The base of a power supply module carries the circuit board, closes the cover's two open ends and earths the case. In mm: x from the centre, y back from the cover's front edge, z up from the cabinet plate.

- M4 plate bolts: x ±57.5, y 14.5 and 72.5. They also clamp the cover's flanges.
- Cover: inside x ±51; roof z 50, but z 19 left of x -35.5; end lips y 0-1 and 79-80, down to z 45; M3 screws x ±57, y 39.5.
- Board: underside z 5; M3 screws x -34.5/43.5, y 13.5/68; solder tips z 3.6, needing 2 mm air.
- Terminal header through the front: x -24.1 to 28.1, z 6.6 to 15.2. It enters 3.5 higher and may sink 0.3 when pressed.
- Fuse cap, 9 diameter, drawn forward at x -44, z 12.4.
- Heat bar, front face y -0.2: M3 screws x -27.5/36.5, z 34.
- 1,000 a year.

One sheet folded into a U carries the board, closes both ends and conducts to the plate. I use 1.5 mm DC01 steel, laser cut, bent twice at 1 mm radius and zinc plated, which needs no tool of its own. The floor leaves 2.1 mm under the solder tips; 2 mm sheet would leave 1.6 mm.

Six ears reach under the cover's flanges. Four have 4.5 mm bolt holes, two have 4.4 mm holes for clinched nuts. The board's standoffs clinch into 5.45 mm holes. Notches 1.5 mm wide separate the rear ears from the rear bend.

The walls are 48.5 mm high and clear the lips by 0.2 mm. At the left the front wall drops to 7.5 mm, 0.4 mm below the fuse cap. The header's opening is 53.5 x 14.6 mm. Its sill lies 0.2 mm under the header and catches it when pressed, and 2.3 mm stays free above as it enters. The 4 mm holes for the M3 front screws let the bar settle against the bent wall.

The part in CadQuery (millimetres):

```python
"""Base tray."""

import cadquery as cq

width = 126
depth = 79
cover_t = 1
tray_t = 1.5
tray_r = 1
side_x = 52
step_x = -36.5
notch_d, lip_gap = 1, 0.2  # each lip stands one thickness proud of the top's corners, behind a wall of the tray
ear_x = 57.5
mount_ys = (14.5, 72.5)
mount_hole = 4.5
mounts = [(x, y) for x in (-ear_x, ear_x) for y in mount_ys]
cover_screw_x = width / 2 - 6
cover_screws = [(x, depth / 2) for x in (-cover_screw_x, cover_screw_x)]
wall_y, wall_h, wall_gap = notch_d - cover_t - lip_gap - tray_t, 48.5, 0.4
floor_x0, floor_x1 = -50, side_x - cover_t - wall_gap
wall_x0 = step_x + cover_t + wall_gap
fuse_sill, rear_sill = 7.5, 18
ear_w, insert_ear_w, ear_r = 10, 14, 2  # outline of the ears
ears = [*[(y, ear_w) for y in mount_ys], (depth / 2, insert_ear_w)]
port_w, port_h, port_z = 53.5, 14.6, 13.7  # its sill catches the terminal header under a screwdriver's push
front_xs, front_z = (-27.5, 36.5), 34
front_hole = 4
standoff_d = 5.4
insert_d = 4.35
clinch_play = 0.05
standoffs = [(x, y) for x in (-34.5, 43.5) for y in (13.5, 68)]
clinch_holes = [(standoffs, standoff_d + clinch_play), (cover_screws, insert_d + clinch_play)]
terminal_x = 2
front_mid, rear_mid = wall_y + tray_t / 2, depth - lip_gap - tray_t / 2
reliefs, relief_len = [(floor_x0 - tray_t / 2, rear_mid), (floor_x1 + tray_t / 2, rear_mid)], 6  # between rear bend and ears

floor_w = floor_x1 - floor_x0
mid_d = rear_mid - front_mid

# floor and walls, folded from one sheet
inside = (
    cq.Workplane("XY", origin=(floor_x0, wall_y + tray_t, tray_t))
    .box(floor_w, mid_d - tray_t, wall_h, centered=False)
    .edges("|X and <Z")
    .fillet(tray_r)
)
tray = (
    cq.Workplane("XY", origin=(floor_x0, wall_y, 0))
    .box(floor_w, mid_d + tray_t, wall_h, centered=False)
    .edges("|X and <Z")
    .fillet(tray_r + tray_t)
    .cut(inside)
)

# ears
between_ears = cq.Workplane("XY", origin=(floor_x0, 0, 0)).box(floor_w, depth, tray_t, centered=False)
relief_slots = cq.Workplane("XY").pushPoints(reliefs).slot2D(relief_len, tray_t, 90).extrude(tray_t)
for y, wide in ears:
    ear_pair = (
        cq.Workplane("XY", origin=(0, y, 0))
        .box(width, wide, tray_t, centered=(True, True, False))
        .edges("|Z")
        .fillet(ear_r)
        .cut(between_ears)
        .cut(relief_slots)
    )
    tray = tray.union(ear_pair)

# low walls on the left
for y, sill in ((front_mid, fuse_sill), (rear_mid, rear_sill)):
    tray = tray.cut(
        cq.Workplane("XY", origin=(floor_x0, y, sill))
        .box(wall_x0 - floor_x0, tray_t, wall_h, centered=(False, True, False))
    )

# port and holes in the front wall
front = cq.Workplane("XZ", origin=(0, wall_y, 0))
tray = tray.cut(front.center(terminal_x, port_z).rect(port_w, port_h).extrude(-tray_t))
tray = tray.cut(front.pushPoints([(x, front_z) for x in front_xs]).circle(front_hole / 2).extrude(-tray_t))

# holes in floor and ears
for places, d in ((mounts, mount_hole), *clinch_holes):
    tray = tray.copyWorkplane(cq.Workplane("XY", origin=(0, 0, tray_t))).pushPoints(places).hole(d)

result = tray
```
